This jaw swings to press a bicycle's seatpost against a fixed one, on a repair stand used with greasy hands and in the rain. Dimensions start at its hinge, an upright M8 bolt between lugs 58.2 mm apart. A wall joins the lugs 12.7 mm behind the bolt's axis.

An M8 screw crosses the jaw 27 mm out and pulls it shut through a steel barrel nut, 14 mm across and 30 mm long, level with the hinge. A locknut, 13 mm across flats, on the screw's tip must reach that nut from outside. The post stands upright 70 mm out. It is 27.2 to 34.9 mm thick, or a tube up to 50 mm, and lies in a 3.5 mm rubber pad held by four 5.4 mm pegs with 6.4 mm barbs.

The jaw opens 21° and closes 9.7° from parallel. It presses with 700 N, so the screw pulls 1.8 kN. The post also twists it. Build quantity is 20,000 a year.

The jaw is a lever loaded in the middle: 700 N × 43 mm makes 30 N m at the screw. I mould it in PA6-GF30, with the gripping side smooth and the back ribbed.

The blade is 24 mm deep and 58 mm tall, which fits the lugs, and widens to 85 mm round the post. A V, 44 mm wide and 11 mm deep, centres posts of any size. Diagonal ribs beside the screw stiffen it against the post's twist.

At the screw, where the bending is greatest, a tube with walls of 2.6 to 3 mm runs across the blade and encloses the barrel nut. The nut bears on about 21 mm of its length, or some 6 MPa, and can turn as the jaw swings.

The screw passes through a slot 16 mm long, so it stays free at every angle. A window behind lets the locknut meet the barrel nut and end the opening. The heel behind the hinge is bevelled, and its outer corner has a 2 mm chamfer. Left sharp, that corner would reach 0.03 mm too far at 21° and touch the wall that joins the lugs. The chamfer leaves a gap of about 0.6 mm, more than the bolt's play in its holes can take up. The screw region is the part to check after load tests.

CAD program (CadQuery, mm):

```python
"""Moving jaw, drawn parallel to the fixed one.

x runs out toward the post, y away from the fixed jaw and z up along the hinge bolt.
The hinge is not at the origin but at JAW_PIN, x = 77 and y = 22; y = 0 is midway between the jaws.
"""

from math import radians, sqrt, tan
import cadquery as cq

WALL, RIB = 4, 3.5  # of the nylon mouldings
CORE_DRAFT = 0.5
PIVOT, PIVOT_HOLE = 8, 8.2  # M8
PLAY = 0.2
NECK_L = 60
JAW_PIN = (77, 22)
JAW_H, JAW_W, WING_X, JAW_TIP, JAW_IN, JAW_OUT = 58, 85, 118, 175, 12, 36
HEEL, HEEL_CHAMFER = 10, 2  # the chamfer clears the wall between the lugs when the jaw is open
KNUCKLE_Y = JAW_PIN[1] + HEEL
VEE_X, VEE_W, VEE_DEPTH = 147, 44, 11  # takes seatposts of 27.2 to 34.9 and tubes to 50
PAD_PEG = 5
RIB_PITCH, BRACE_T, BRACE_X = (JAW_H - 5) / 4, 2.5, 17
PAD_PEGS = [(VEE_X + x, k * RIB_PITCH) for x in (-11, 11) for k in (-1.5, 1.5)]
SCREW_X = 104
NUT_Y = 22
NUT_WALL = 3
SLOT_X, SLOT_L = SCREW_X - 1.3, 16  # the jaw screw swings in it
WINDOW_X, WINDOW_L, WINDOW_W = SCREW_X + 3, 23, 16.5  # lets the stop nut reach the barrel nut
JAW_NUT = (14, 30)


def slope(depth, angle=CORE_DRAFT):
    return depth * tan(radians(angle))


def facing(y, way=1):
    """A workplane across y, with x as its first axis and its normal toward way * y."""
    return cq.Workplane(cq.Plane(origin=(0, y, 0), xDir=(1, 0, 0), normal=(0, way, 0)))


def cored(at, way, d, depth):
    """The core of a hole that is d across at its narrowest and widens along way."""
    return cq.Solid.makeCone(d / 2, d / 2 + slope(depth), depth, cq.Vector(*at), cq.Vector(*way))


def both_sides(points):
    return [*points, *[(x, -y) for x, y in reversed(points) if abs(y) > 1e-6]]


def across(*points):
    """A prism over the whole width of the jaw, from its outline in plan."""
    return cq.Workplane("XY").polyline(points).close().extrude(JAW_W, both=True)


def vee(start, end, y):
    """The jaw's face in plan, y from the middle, with its V groove."""
    return [(start, y), (VEE_X - VEE_W / 2, y), (VEE_X, y + VEE_DEPTH), (VEE_X + VEE_W / 2, y), (end, y)]


def jaw_pockets(root):
    """The pockets between the ribs."""
    pockets = cq.Sketch()
    for a, b in ((root - RIB, SCREW_X), (SCREW_X, VEE_X), (VEE_X, JAW_TIP + RIB)):
        pockets = (
            pockets.push([((a + b) / 2, k * RIB_PITCH) for k in (-1.5, -0.5, 0.5, 1.5)])
            .rect(b - a - RIB + 0.5, RIB_PITCH - RIB + PLAY)
            .reset()
        )
    for a, b in ((WING_X + RIB / 2, VEE_X), (VEE_X, JAW_TIP + RIB)):
        pockets = (
            pockets.push([((a + b) / 2, k * (JAW_H + JAW_W - 5) / 4) for k in (-1, 1)])
            .rect(b - a - RIB + 0.5, (JAW_W - JAW_H) / 2 - 2.5)
            .reset()
        )
    braces = [
        cq.Location(cq.Vector(SCREW_X + i * BRACE_X, k * RIB_PITCH, 0), cq.Vector(0, 0, 1), -45 * i * k)
        for i in (-1, 1)
        for k in (-1, 1)
    ]
    pockets = (
        pockets.push(braces)
        .rect(2 * sqrt(2) * RIB_PITCH, BRACE_T, mode="s")  # a diamond of ribs stiffens the blade against twist
        .reset()
        .vertices()
        .fillet(0.8)
        .reset()
    )
    return (
        facing(JAW_OUT, -1)
        .placeSketch(pockets)
        .extrude(JAW_OUT - JAW_IN, taper=CORE_DRAFT)
        .cut(across((0, 0), *vee(0, 2 * JAW_TIP, JAW_IN + WALL), (2 * JAW_TIP, 0)))
    )


def jaw_blade(root):
    """A ribbed blade on the side of +y, from root to the tip, widened round the V groove."""
    outline = both_sides([(root, JAW_H / 2), (WING_X, JAW_H / 2), (WING_X, JAW_W / 2), (JAW_TIP, JAW_W / 2)])
    plate = cq.Sketch().polygon([*outline, outline[0]]).vertices("not <X").fillet(2).reset()
    blade = (
        facing(JAW_IN)
        .placeSketch(plate)
        .extrude(JAW_OUT - JAW_IN, taper=CORE_DRAFT)
        .cut(jaw_pockets(root))
        .cut(across((SCREW_X, 0), *vee(SCREW_X, 2 * JAW_TIP, JAW_IN), (2 * JAW_TIP, 0)))
        .cut(across((VEE_X + 8, JAW_OUT), (JAW_TIP + 5, JAW_IN + WALL), (JAW_TIP + 5, JAW_OUT)))
    )
    for x, z in PAD_PEGS:
        blade = blade.cut(cored((x, JAW_IN, z), (0, 1, 0), PAD_PEG - 0.2, JAW_OUT))
    return blade


def nut_bore(way):
    return cored((SCREW_X, NUT_Y + PLAY / 2, 0), (0, 0, way), JAW_NUT[0] + PLAY, JAW_W)


boss = JAW_NUT[0] / 2 + NUT_WALL

# the heel
heel = across(
    (NECK_L, KNUCKLE_Y - HEEL_CHAMFER),
    (JAW_PIN[0] - HEEL, KNUCKLE_Y - HEEL_CHAMFER),
    (JAW_PIN[0] - HEEL + HEEL_CHAMFER, KNUCKLE_Y),
    (JAW_PIN[0] + HEEL, JAW_OUT),
    (NECK_L, JAW_OUT),
)

# a tube across the blade shuts the barrel nut in
tube = (
    cq.Workplane("XY", origin=(SCREW_X, NUT_Y, 0))
    .moveTo(-boss - 0.2, JAW_IN + 1 - NUT_Y)
    .lineTo(boss + 0.2, JAW_IN + 1 - NUT_Y)
    .lineTo(boss, 0)
    .threePointArc((0, boss), (-boss, 0))
    .close()
    .extrude(JAW_H / 2 - 0.5, both=True)
)

window = (
    facing(JAW_OUT, -1)
    .placeSketch(cq.Sketch().push([(WINDOW_X, 0)]).rect(WINDOW_L, WINDOW_W).reset().vertices().fillet(2).reset())
    .extrude(JAW_OUT - NUT_Y - 2, taper=CORE_DRAFT)
)

slot = (
    facing(JAW_OUT, -1)
    .pushPoints([(SLOT_X, 0)])
    .slot2D(SLOT_L, PIVOT + 1)
    .extrude(JAW_OUT - JAW_IN, taper=CORE_DRAFT)
)

pivot = cq.Workplane("XY").pushPoints([JAW_PIN]).circle(PIVOT_HOLE / 2).extrude(50, both=True)

result = (
    jaw_blade(JAW_PIN[0] - HEEL)
    .cut(heel)
    .union(tube)
    .cut(nut_bore(1))
    .cut(nut_bore(-1))
    .cut(window)
    .cut(slot)
    .cut(pivot)
)
```
